Between the barrel of a robot's waist hinge and the chest above it there is an open wedge that could trap fingers, and this collar fills it. From the barrel's axis, with x along it: the barrel is 82 mm across; its foot, 56 mm deep and blended into the barrel at front and back with a radius of 6.5 mm, rises from x -9 to 21.5 up to a flat block at 47 mm; that block has holes for 2.9 mm tapping screws at x -18, 20 mm before and behind the axis. Two flat cables come over the barrel from the -x side and rise at x -15, and a 3 mm cable rises at x 33. The collar leans with the chest through a slot 72 mm wide, centred on x 0, should stay within the barrel's depth, and carries no load; 30 are needed a year.

No load and 30 a year point to a print, in PA12 powder, painted. The shape is a squarish oval, 69 mm wide to pass the slot with 1.5 mm on each side, and 79 mm deep.

It stands from 15 to 47 mm above the axis. At 15 mm the barrel is almost as deep as the oval, so the collar runs out on it at front and back with a step of under 2 mm. A level edge would be too thin to print whole: at 12 mm it would thin to 0.1 mm in the middle and to nothing on either side of it, and even at 15 mm it would run out to nothing 15 mm from the middle. So the edge is an arc of 36 mm radius, which rises to both sides as the oval draws in. It leaves about 1 mm or more over the middle 50 mm; further out the faces meet at 50° or more, which prints well. The underside is hollowed to 82.4 mm, a close fit on the barrel.

A pocket takes the foot with 2 mm more at front and back, which the blends at its root all but fill, and leaves walls of up to 9.5 mm. The -x side is open over 26 mm for the flat cables, and a small notch at the other end passes the single one. Two tapping screws from the block above hold the collar, in 9 mm deep pilot holes. A 7 mm round pocket marks front and back.

The part in FreeCAD (millimetres):

```python
"""Waist collar, drawn at its height in the robot: the barrel's axis lies along x at z = WAIST_Z, and the front is -y."""

import math
import FreeCAD as App
import Part
from FreeCAD import Vector

WAIST_Z = 1128
PILOT = {2.2: 1.7, 2.9: 2.3, 3.5: 2.8}  # for thread-forming screws in PA12
X, Y, Z = Vector(1, 0, 0), Vector(0, 1, 0), Vector(0, 0, 1)


def sin(degrees):
    return math.sin(math.radians(degrees))


def cos(degrees):
    return math.cos(math.radians(degrees))


def both(size):
    return (-size, size)


def block(xs, ys, zs):
    return Part.makeBox(xs[1] - xs[0], ys[1] - ys[0], zs[1] - zs[0], Vector(xs[0], ys[0], zs[0]))


def oval(z, half_width, y0, y1, fullness=2.0):
    """A closed level section; fullness 2 is an ellipse, 3 is squarer."""
    turns = [97 + 15 * k for k in range(24)]
    reach = [(abs(cos(a)) ** fullness + abs(sin(a)) ** fullness) ** (-1 / fullness) for a in turns]
    points = [Vector(half_width * r * cos(a), (y0 + y1) / 2 + (y1 - y0) / 2 * r * sin(a), z) for a, r in zip(turns, reach)]
    curve = Part.BSplineCurve()
    curve.interpolate(Points=points, PeriodicFlag=True, Parameters=[float(k) for k in range(25)])
    # the seam goes to the +x side, where the notch for the leads removes it
    curve.insertKnot(17.5)
    curve.setOrigin(19)
    return Part.Wire([curve.toShape()])


# The waist pitch unit, which lies along x
BARREL = 82
SPAN = 124  # between the cheeks of a fork
FOOT = (47, 56)  # height, width
SPLINE_END = 53
HOUSING_END = 83.5

COLLAR_SIZE = (34.5, 39.5)
COLLAR_EDGE = (15, 36)  # the arc of its lower edge, seen from the front: height of its middle over the axis, radius

top, (half, depth), (low, r) = WAIST_Z + FOOT[0], COLLAR_SIZE, COLLAR_EDGE
COLLAR_SPOTS = [Vector(-18, y, top) for y in both(20)]

collar = Part.Face(oval(WAIST_Z + 12, half, -depth, depth, 3)).extrude(Z * (top - WAIST_Z - 12))
collar = collar.common(Part.makeCylinder(r, 120, Vector(0, -60, WAIST_Z + low + r), Y))  # takes off what would be too thin to print

barrel = Part.makeCylinder((BARREL + 0.4) / 2, 140, Vector(130 - SPAN / 2, 0, WAIST_Z), X * -1)
foot = block((SPLINE_END - 0.2 - SPAN / 2, HOUSING_END + 0.2 - SPAN / 2), both(FOOT[1] / 2 + 2), (WAIST_Z, WAIST_Z + 60))
collar = collar.cut(barrel).cut(foot)

# for the leads
collar = collar.cut(block((-24, 0), both(13), (WAIST_Z, top)))
collar = collar.cut(block((-40, 0), both(13), (WAIST_Z, top - 2)))
collar = collar.cut(block((30, 40), both(4), (WAIST_Z, top)))

for spot in COLLAR_SPOTS:
    collar = collar.cut(Part.makeCylinder(PILOT[2.9] / 2, 9, spot - Z * 9, Z))
for side in (-1, 1):
    collar = collar.cut(Part.makeCylinder(7 / 2, 8, Vector(0, side * (depth - 8), top - 5), Y * side))

result = collar.removeSplitter()
Part.show(result)
```
